We need the left end wall of a bench pump's case. The rest of the case is a bent strip of 5052 aluminium, 1.9 mm thick and open at the sides. Seen from the side, with the datum at the bottom front corner (y back, z up), the strip's outer line starts at (16, 0), on a flange under the front lip that is cut back to y 11 beside the wall, and runs through (0, 0), (0, 17), (63, 80) and (216, 80), then down the back to z 3.8, with every bend rounded to 3.8 mm.

The wall must close that opening so that spilled liquid and 70 % ethanol can't get in. People carry the pump by its sides, about 30 N in all, so the outer edge must be kind to the hands. 300 left walls a year, and as many mirrored for the right.

A wall folded from the strip would leave open corners where the slope meets lip and top, and each would need closing. A separate flat plate gives one continuous seam instead. It is 5052, like the strip, so the two can be welded.

The plate is laser cut to the strip's own outer line, with the same 3.8 mm corners, so that the seam can be dressed flush along its whole length.

The hands decide the thickness. The outer edge is rounded to 3 mm, and the 3.04 mm plate is just thick enough to hold that radius. The plate weighs about 0.12 kg. It has no holes, so nothing can leak through it.

The model, in FreeCAD:

```python
"""Left cheek. side: -1 for the left one, 1 for the right one."""

import math
import FreeCAD as App
import Part
from FreeCAD import Vector

CASE_D = 216
CASE_H = 80
LIP_H, SLOPE = 17, 45
SHEET, BEND_R = 1.9, 1.9
CHEEK_T, CHEEK_R = 3.04, 3
OUTER_R = BEND_R + SHEET
DECK_Y = (CASE_H - LIP_H) / math.tan(math.radians(SLOPE))
PROFILE = [(0, 0), (0, LIP_H), (DECK_Y, CASE_H), (CASE_D, CASE_H), (CASE_D, 0)]
side = -1

outline = Part.makePolygon([Vector(0, y, z) for y, z in PROFILE + PROFILE[:1]])
cheek = Part.Face(outline).extrude(Vector(side * CHEEK_T, 0, 0))

corners = [e for e in cheek.Edges if abs(e.CenterOfMass.x - side * CHEEK_T / 2) < 0.001]
cheek = cheek.makeFillet(OUTER_R, corners)

rim = [e for e in cheek.Edges if abs(e.CenterOfMass.x - side * CHEEK_T) < 0.001]
cheek = cheek.makeFillet(CHEEK_R, rim)

result = cheek
Part.show(result)
```
